- One of a pair under a small quadcopter that hold its battery by a strap.
- Clamped at both ends between M3 standoffs, 6 mm across flats, with their axes 45 mm apart.
- The strap is up to 38 mm wide and under 2 mm thick. It has to be held midway between the standoffs, so that it can't slide off.
- The battery weighs 160 g and may pull at 3 g; this part's half is 2.5 N.
- Outdoor use in dry weather.
- The yearly need is 6,000.

The strap needs a long opening between two clamped ends, so a flat slotted bar is enough. FR4 is stiff at 1.6 mm, and the bars can be routed side by side in a panel without a tool.

The ends are rounded about the 3.2 mm screw holes. The bar is 52.6 mm long and 7.6 mm wide, which covers the standoffs' flats. The slot is 39 × 2 mm and leaves 1.4 mm to each hole.

The strap's load falls on one strip beside the slot. That strip is 2.8 mm wide, or 2.55 mm at the small bites where the bar breaks out of its panel. Taken as freely supported over 39 mm, it sees 2.5 × 39/8 = 12 N mm and 11 MPa, which is low for this laminate.

The model, in OpenSCAD:

```openscad
// Rail.

$fn = 96;

STACK_PITCH = 45; // standard 45 x 45 flight board pattern, M3
M3_HOLE = 3.2;
// where a piece broke out of its panel
BITE_D = 1;
BITE_PITCH = 1.2;
BITE_DEPTH = 0.25;
RAIL_W = 7.6;
RAIL_T = 1.6;
STRAP_SLOT_L = 39;
STRAP_SLOT_W = 2;

// Slot along y, length between the centres of its ends
module slot(length, width) {
    hull()
        for (y = [-length / 2, length / 2])
            translate([0, y]) circle(d = width);
}

// The battery strap goes through the slot.
module rail_outline() {
    difference() {
        slot(STACK_PITCH, RAIL_W);
        slot(STRAP_SLOT_L - STRAP_SLOT_W, STRAP_SLOT_W);
        for (y = [-STACK_PITCH / 2, STACK_PITCH / 2])
            translate([0, y]) circle(d = M3_HOLE);
        for (side = [-1, 1], i = [0 : 3])
            translate([side * (RAIL_W + BITE_D - 2 * BITE_DEPTH) / 2, (i - 1.5) * BITE_PITCH])
                circle(d = BITE_D);
    }
}

linear_extrude(height = RAIL_T) rail_outline();
```
